We need the motor gear for the arm's last wrist axis, 180 a year. Measure from the motor's flange face. The shaft is 24 mm thick and 38 mm long, with a round-ended key 8 mm wide and 24 mm long that lies from 9 to 33 mm and stands 3 mm proud, and an M8 thread in its end. The motor's spigot stands 5 mm out. The mating spur wheel has 48 teeth of module 2.5 at a 20° pressure angle. Its axis is 100 mm away, and its teeth lie from 26 to 44 mm. Take 0.1 mm of backlash off this gear. The motor gives 12 N m, 46 at peak, at up to 4,000 rpm, in grease. Gear and motor go in together through a 104 mm opening, and nothing may reach past 60 mm.

A centre distance of 100 mm at module 2.5 means 80 teeth in all, so this gear has 32 and turns the wheel at two thirds of its speed. The tips are at 85 mm, which passes the opening.

The teeth run from 24 to 46 mm, 2 mm beyond the wheel on each side, so a small axial error costs no contact. At 46 N m they carry 46 / 0.04 = 1,150 N. The gear is 16MnCr5, turned, slotted and hobbed, then case-hardened for wear and ground in the bore. A plain bore can't be slotted: the web closes it, so the keyway stops against solid metal and the tool has nowhere to run out. The bore therefore has a turned groove 32 mm in diameter from 33 to 38 mm, just wider than the keyway's corners at 31.6 mm. It lies beyond the key, gives the grinding wheel room too, and leaves 24 mm of bore, between its chamfers, to seat on the shaft.

A 40 mm hub runs back to 8 mm, 3 mm clear of the spigot, and so covers the whole key. The key's flank then sees about 80 MPa at peak. An 8 mm web closes the bore at the shaft's end. One M8 screw through it draws the gear tight, so no clamp is needed.

The part in FreeCAD (millimetres):

```python
"""Twist pinion."""

import math
import FreeCAD as App
import Part
from FreeCAD import Vector

EDGE = 0.5
BACKLASH = 0.1  # off each gear. The shop grinds no teeth: the pairs are lapped in after hardening
ORIGIN, UP = Vector(0, 0, 0), Vector(0, 0, 1)

# AC servo motor 2.7 kW
shaft, reach = 24, 38
key_width, key_rise = 8, 3

module, teeth, band = 2.5, 32, (24, 46)
start = 8


def spun(points):
    """Revolves a section of (r, z) about the z axis."""
    section = Part.makePolygon([Vector(r, 0, z) for r, z in [*points, points[0]]])
    return Part.Face(section).revolve(ORIGIN, UP, 360)


def keyway(d, z0, z1):
    return Part.makeBox(d / 2 + key_rise + 0.3, key_width, z1 - z0, Vector(0, -key_width / 2, z0))


def gap_flank(module, teeth):
    """Root radius, and (radius, half angle) along the involute flank of a tooth gap; pressure angle 20."""
    pitch, angle = module * teeth / 2, math.radians(20)
    base, root = pitch * math.cos(angle), pitch - 1.25 * module
    first = max(base, root + 0.1 * module)
    radii = [first + (pitch + 1.2 * module - first) * (k / 5) ** 1.5 for k in range(6)]
    half = (math.pi * module / 2 + BACKLASH) / (2 * pitch) - math.tan(angle) + angle
    return root, [(r, half + math.tan(math.acos(base / r)) - math.acos(base / r)) for r in radii]


def spline(points):
    curve = Part.BSplineCurve()
    curve.interpolate(points)
    return curve.toShape()


def gap_wire(module, teeth, z):
    def spot(r, a):
        return Vector(r * math.cos(a), r * math.sin(a), z)

    root, flank = gap_flank(module, teeth)
    left, right = ([spot(r, side * a) for r, a in flank] for side in (1, -1))
    floor = Part.makePolygon([right[0], spot(root, -flank[0][1]), spot(root, flank[0][1]), left[0]])
    return Part.Wire([spline(left), Part.makeLine(left[-1], right[-1]), spline(right[::-1]), *floor.Edges])


def spur_gaps():
    gap = Part.Face(gap_wire(module, teeth, band[0])).extrude(Vector(0, 0, band[1] - band[0]))
    return [gap.rotated(ORIGIN, UP, (180 + 360 * i) / teeth) for i in range(teeth)]


# The half section, with a lead-in chamfer on every corner but those of drilled holes
blank = spun([
    (20 - EDGE, start), (20, start + EDGE),
    (20, 24),
    (42.5 - EDGE, 24), (42.5, 24 + EDGE),
    (42.5, 46 - EDGE), (42.5 - EDGE, 46),
    (4.5, 46), (4.5, 38),
    (16, 38), (16, 33),  # in the groove of 32 the slotting tool and the grinding wheel run out
    (12 + EDGE, 33), (12, 33 - EDGE),
    (12, start + EDGE), (12 + EDGE, start),
])
blank = blank.rotated(ORIGIN, UP, 180 / teeth)  # puts the seam in a tooth gap

pinion = blank.cut(keyway(shaft, start, reach - 3))
pinion = pinion.cut(spur_gaps())

result = pinion
Part.show(result)
```
